A humidity controller has a flat front, 200 × 44 mm, made of a smoked clear sheet over a metal plate. It needs a coloured outer skin that hides the plate and shows only what the user reads or presses.

Positions are from the centre of the front, to the right unless stated, all on the horizontal centreline:
- A four-digit display, 50.3 × 19 mm, is centred 48 mm to the left, behind the smoked sheet. The plate has an opening of 76 × 28 mm, with 1 mm corner radii, centred on it.
- Three round keys of 14 mm diameter stand through the front at 15, 40 and 65 mm. They travel 0.3 mm and must not rub.
- A 5 mm lamp is at 82 mm.
- The skin is wiped with diluted isopropanol.
- 500 are needed a year, and there is no budget for a tool.

A skin with no load to carry can be film. I choose 0.25 mm self-adhesive PET, which withstands diluted isopropanol and bonds straight to the smoked sheet with no fasteners. At 500 a year the laser cuts it from sheet, so no die is needed.

The outline matches the 200 × 44 mm front, with 2 mm corner radii. The display window is 76 × 28 mm, which leaves a dark border of about 13 mm beside the digits and 4.5 mm above and below. The plate's opening is the same size, so the film does not overlap its edge: laid 0.5 mm off, it bares a 0.5 mm line of plate behind the smoked sheet. As drawn, the skin hides the plate only if it is laid exactly. The film's window must shrink to 74 × 26 mm, with the plate's left as it is; that covers the edge by 1 mm all round and still leaves about 12 mm beside the digits and 3.5 mm above and below. Key holes are 15 mm, 0.5 mm clear all round the caps, and the lamp hole is 5.5 mm. The narrowest strip of film, between the last key and the lamp, is 6.8 mm, wide enough to peel and lay without tearing.

CAD program (FreeCAD, mm):

```python
"""Fascia."""

import FreeCAD as App
import Part
from FreeCAD import Vector

FASCIA_W = 200
FASCIA_H = 44
FILM = 0.25
LENS_W, LENS_H, LENS_X, KEY_X, KEY_D, LAMP_X = 76, 28, -48, (15, 40, 65), 14, 82
t = FILM
window = True


def rounded_plate(w, h, r, x=0):
    plate = Part.makeBox(w, h, t, Vector(x - w / 2, -h / 2, 0))
    corners = [e for e in plate.Edges if e.BoundBox.ZLength > t / 2]
    return plate.makeFillet(r, corners)


openings = []
if window:
    openings.append(rounded_plate(LENS_W, LENS_H, 1, LENS_X))
for x in KEY_X:
    openings.append(Part.makeCylinder(KEY_D / 2 + 0.5, t, Vector(x, 0, 0)))
openings.append(Part.makeCylinder(2.75, t, Vector(LAMP_X, 0, 0)))

result = rounded_plate(FASCIA_W, FASCIA_H, 2).cut(openings)
Part.show(result)
```
